Trays run through a store on a conveyor and are lifted off it by blades at their edges. A guide on each side keeps them centred, both as they run in and as they come down.

Datum: centreline of the line, middle of the machine, at carrying level.
- Tray: 1,380 mm wide, 60 mm high, 25 kg, with 10 mm of play each side. It may arrive 20 mm off centre at 0.3 m/s from either end, or come down as far off centre.
- Lifting blades pass in front and behind, from 482 mm along the line outward. Their upright legs stand 713 mm from the centreline.
- Two supports, 80 mm wide, are welded to the guide's back 250 mm either side of the middle, 109 to 167 mm above the datum.
- Columns begin 765 mm from the centreline.
- 12 a year, without press tools.

One sheet has to face the tray at 700 mm and lead it in from three sides. I cut it from 5 mm S235 plate by laser and bend it on the brake.

The upright face starts about 16 mm below carrying level and is 230 mm tall. Its top bends back by 30 degrees over 70 mm. That moves the edge out by 35 mm and catches a tray that comes down 20 mm off centre.

At both ends a tab 55 mm long bends out by 15 degrees, or 14 mm. With the 10 mm of play it would take in a tray 24 mm off centre, but the blades' legs only let one by that is up to 23 mm off. It also opens just past the blades' legs, so a tray can't catch there. The tabs end 443 mm from the middle, 39 mm short of the blades. They are 210 mm high and stop below the flare, so that the bends don't cross.

A tray that slides sideways pushes with about 75 N. At a tab's end, 153 mm from the support, that is 13 MPa if the full 210 mm height bends.

The part in build123d (millimetres):

```python
"""Side guide. Centres the tray between the lifting blades; its top is flared for a tray that comes down.

x = 0 is the face toward the tray, 700 from the centreline, and +x points away from the tray; z = 0 is the lower edge, 16 below carrying level.
"""

import math
from build123d import *

UP = (0, 0, 1)
THIN_PLATE = 5
SIDE_GUIDE_L = 780
SIDE_GUIDE_H = 230
FLARE_L = 730
FLARE = 70
FLARE_ANGLE = 30
LEAD_IN, LEAD_IN_H, LEAD_IN_ANGLE = 55, 210, 15  # both ends open wider than the blades' legs, and lead in a tray that is 23 off centre


def flared(length, flare, angle):
    """The last two points of a side guide's middle line, which bends back at this length."""
    return [(THIN_PLATE / 2, length), (THIN_PLATE / 2 + flare * math.sin(math.radians(angle)), length + flare * math.cos(math.radians(angle)))]


SIDE_GUIDE_LINE = [(THIN_PLATE / 2, 0)] + flared(SIDE_GUIDE_H, FLARE, FLARE_ANGLE)
SIDE_GUIDE_END = flared(SIDE_GUIDE_L / 2, LEAD_IN, LEAD_IN_ANGLE)
SIDE_GUIDE_PLAN = [(x, -y) for x, y in reversed(SIDE_GUIDE_END)] + SIDE_GUIDE_END


def bent_section(plane, line, thickness, radius=None):
    """A strip of sheet along its middle line; the inside radius is one thickness unless it is given."""
    with BuildSketch(plane) as section:
        with BuildLine():
            FilletPolyline(*line, radius=(radius or thickness) + thickness / 2)
        trace(line_width=thickness)
    return section.sketch


with BuildPart() as guide:
    extrude(bent_section(Plane.XZ, SIDE_GUIDE_LINE, THIN_PLATE), amount=FLARE_L / 2, both=True)
    extrude(bent_section(Plane.XY, SIDE_GUIDE_PLAN, THIN_PLATE), amount=LEAD_IN_H, dir=UP)

result = guide.part
```
